- Carries the lower bearing of an upright pinion shaft inside a welded steel column, and passes the column's weight to a roller bracket behind.
- Datum: the shaft's axis, at the plate's underside.
- Bearing: spherical roller, 80 mm outside and 23 mm wide, its lower face level with the datum. It must be free to slide endwise, as the upper bearing locates the shaft. Radial load 25 kN.
- The column's front wall is 203 mm ahead. Its side walls' inner faces are 87.3 mm to each side and end 22 mm behind the axis.
- The roller bracket lies flat against a face 54.75 mm behind the axis. Two M16 screws hold it, 54 mm to each side and 22 mm up.
- The roller pushes up with 19.6 kN, 109 mm behind the axis.
- Sixty a year.

Two loads meet here: the shaft pushes level, and the roller pushes up behind the column. I use S355 plate, 38.1 mm thick. It surrounds the 23 mm bearing fully and gives the M16 threads in its rear edge 16 mm or more of steel from thread axis to either face.

The plate fills the column and is welded to its front and side walls. Behind the side walls it tapers to 138 mm, the width the bracket needs. There the roller bends it with 19.6 kN x 87 mm = 1.7 kN m. Beside the bore 108 mm of width remains, so the stress is about 65 MPa.

The seat is a plain through bore of 80.02 mm with a chamfer below, so the bearing can float. Welding would distort a finished seat. It is therefore only roughed in the cut plate, and bored in the welded column, where the 32 mm deep threads are also made.

The model, in CadQuery:

```python
"""Lower bearing plate. Drawn upside down: z = 0 is its upper face, and its underside lies at z = 38.1.

The shaft's axis stands at x = 313, and +x points to the rear. Its bearing floats in a plain bore.
"""

from math import radians, tan
import cadquery as cq

T13 = 12.7
T32 = 31.75
T38 = 38.1
PITCH = {3: 0.5, 4: 0.7, 5: 0.8, 6: 1, 8: 1.25, 10: 1.5, 12: 1.75, 16: 2, 20: 2.5}
TIGHT = 0.02
LEAD = 1
EDGE_BREAK = 0.4
SIDES = (-1, 1)
TRACK_RAIL_H = 69.85
LOW_RAIL_Z = 250
LOW_RAIL_TOP = LOW_RAIL_Z + TRACK_RAIL_H
RACK_M = 5
RACK_X = 353
RACK_H = T38
STRIP_X = 422
LOAD_ROLLER_W = 29
LOAD_SCREW_Y = 54
ARM_W = 200
COLUMN_X = 97
COLUMN_END = 335
ARM_COLLAR = 8
COLUMN_IN = ARM_W / 2 - T13
PINION_Z = 18
PINION_W = 40
PINION_BOSS = 6
SHAFT_BEARING = (40, 80, 23)
PINION_R = RACK_M * PINION_Z / 2
SHAFT_X = RACK_X + RACK_M - PINION_R
SEAT_OFF = (RACK_H + PINION_W) / 2 + PINION_BOSS  # each pinion stands in the middle of its rack's height, and in front of the rail
LOW_SEAT_Z = LOW_RAIL_TOP + SEAT_OFF


def across_y(*half):
    return [*half, *[(x, -y) for x, y in reversed(half)]]


def tapped(m, depth, place):
    """A blind thread from the place towards the front; the tap drill goes three pitches further."""
    r = round(m - PITCH[m] + 0.01, 1) / 2
    end = depth + 3 * PITCH[m]
    return (
        cq.Workplane("XY", origin=place)
        .polyline([(0, 0), (0, m / 2), (-depth, m / 2), (-depth, r), (-end, r), (-end - r * tan(radians(31)), 0)])
        .close()
        .revolve(360, (0, 0, 0), (1, 0, 0))
    )


FLOATING_SEAT_D = SHAFT_BEARING[1] + TIGHT  # G7
LOAD_ROLLER_X = STRIP_X - LOAD_ROLLER_W / 2
LOAD_SCREW_Z = LOW_SEAT_Z + 22
LOAD_BRACKET_X, LOAD_BRACKET_Y = LOAD_ROLLER_X - ARM_COLLAR - T32, LOAD_SCREW_Y + 15

plate = (
    cq.Workplane("XY")
    .polyline(across_y((COLUMN_X + T13, COLUMN_IN), (COLUMN_END, COLUMN_IN), (LOAD_BRACKET_X, LOAD_BRACKET_Y)))
    .close()
    .extrude(T38)
    .faces("|Z")
    .edges()
    .chamfer(EDGE_BREAK)
)

# The seat of a 22208, from the face that is drawn on top, which is the underside once fitted. It is bored to size in the welded column.
plate = (
    plate.faces(">Z")
    .workplane(origin=(SHAFT_X, 0, T38))
    .hole(FLOATING_SEAT_D)
    .faces(">Z")
    .edges("%CIRCLE")
    .chamfer(LEAD)
)

for s in SIDES:
    plate = plate.cut(tapped(16, 32, (LOAD_BRACKET_X, s * LOAD_SCREW_Y, LOW_SEAT_Z + T38 - LOAD_SCREW_Z)))

result = plate
```
